A small chain drive pulls a knife carriage along a track. Its loop runs round one driving wheel and two idlers, which all use the same toothed wheel.

What it must fit:
- Bicycle chain, pitch 12.7 mm, rollers 7.75 mm, 3.4 mm between the inner plates.
- The chain's straight run passes 32.5 mm from the wheel's axis.
- Hubs with a 25.7 mm spigot and a flat flange at least 45 mm across, with three M4 screws on a 37 mm circle.

What it must stand:
- 9 N m when the motor stalls, about 277 N in the chain.
- Open running in rain, latex and bark dust. The chain may arrive slightly out of line.

Quantity: 60 a year.

The chain's distance fixes the teeth: 12.7/(2 sin(180°/16)) = 32.55 mm, so there are 16. The tooth gaps follow ISO 606 for the 7.75 mm roller, and the outside diameter is 70 mm.

A flat plate is enough, since the hubs carry the bearings and the drive. It is laser-cut from 3 mm C45, a steel that wears well against a chain, and leaves 0.2 mm to each inner plate. That is little when the chain comes in askew, so the outer 3 mm of each tooth is relieved to 2 mm at the tip and leads the plates over.

The 26 mm bore centres it on the spigot, and three 4.5 mm holes take the screws. Zinc plating with a black passivation resists the rain.

CAD program (CadQuery, mm):

```python
"""Sprocket. ISO 606 tooth gaps; one of them points along x."""

import math
import cadquery as cq

CLEAR = {3: 3.4, 4: 4.5, 5: 5.5, 6: 6.6, 8: 9, 10: 11}
CHAIN_PITCH = 12.7
CHAIN_ROLLER = 7.75
TEETH, SPROCKET_T, SPROCKET_OD, SPROCKET_BORE, SPROCKET_PCD = 16, 3, 70, 26, 37
PITCH_R = CHAIN_PITCH / 2 / math.sin(math.pi / TEETH)
TOOTH_RELIEF = (0.5, 3)  # on each side, and down from the tip: it leads the tooth between the chain's plates


def polar(r, angle):
    return r * math.cos(math.radians(angle)), r * math.sin(math.radians(angle))


SPROCKET_SCREWS = [polar(SPROCKET_PCD / 2, 60 + 120 * k) for k in range(3)]
TOOTH_FULL_D = SPROCKET_OD - 2 * TOOTH_RELIEF[1]

bed, flank = 0.52 * CHAIN_ROLLER, 0.12 * CHAIN_ROLLER * (TEETH + 2)
half_bed = 65 - 45 / TEETH
roller = cq.Vector(PITCH_R, 0)
out = cq.Vector(*polar(1, 180 - half_bed))
knee, centre = roller + out * bed, roller + out * (bed + flank)
knee_angle = math.degrees(math.atan2(knee.y, knee.x))
tip_angle = math.degrees(
    math.atan2(centre.y, centre.x)
    - math.acos((centre.Length ** 2 + SPROCKET_OD ** 2 / 4 - flank ** 2) / (centre.Length * SPROCKET_OD))
)

outline = cq.Workplane("XY").moveTo(*polar(SPROCKET_OD / 2, -tip_angle))
for k in range(TEETH):
    turn = 360 * k / TEETH
    outline = (
        outline
        .radiusArc(polar(knee.Length, turn - knee_angle), -flank)
        .threePointArc(polar(PITCH_R - bed, turn), polar(knee.Length, turn + knee_angle))
        .radiusArc(polar(SPROCKET_OD / 2, turn + tip_angle), -flank)
        .radiusArc(polar(SPROCKET_OD / 2, turn + 360 / TEETH - tip_angle), -SPROCKET_OD / 2)
    )
sprocket = (
    outline.close()
    .moveTo(0, 0).circle(SPROCKET_BORE / 2)
    .pushPoints(SPROCKET_SCREWS).circle(CLEAR[4] / 2)
    .extrude(SPROCKET_T)
)

beyond = SPROCKET_OD / 2 + TOOTH_RELIEF[1]
for z, way in ((0, 1), (SPROCKET_T, -1)):
    relief = (
        cq.Workplane("XZ")
        .polyline([(TOOTH_FULL_D / 2, z), (beyond, z), (beyond, z + 2 * way * TOOTH_RELIEF[0])])
        .close()
        .revolve(360, (0, 0, 0), (0, 1, 0))
    )
    sprocket = sprocket.cut(relief)

result = sprocket
```
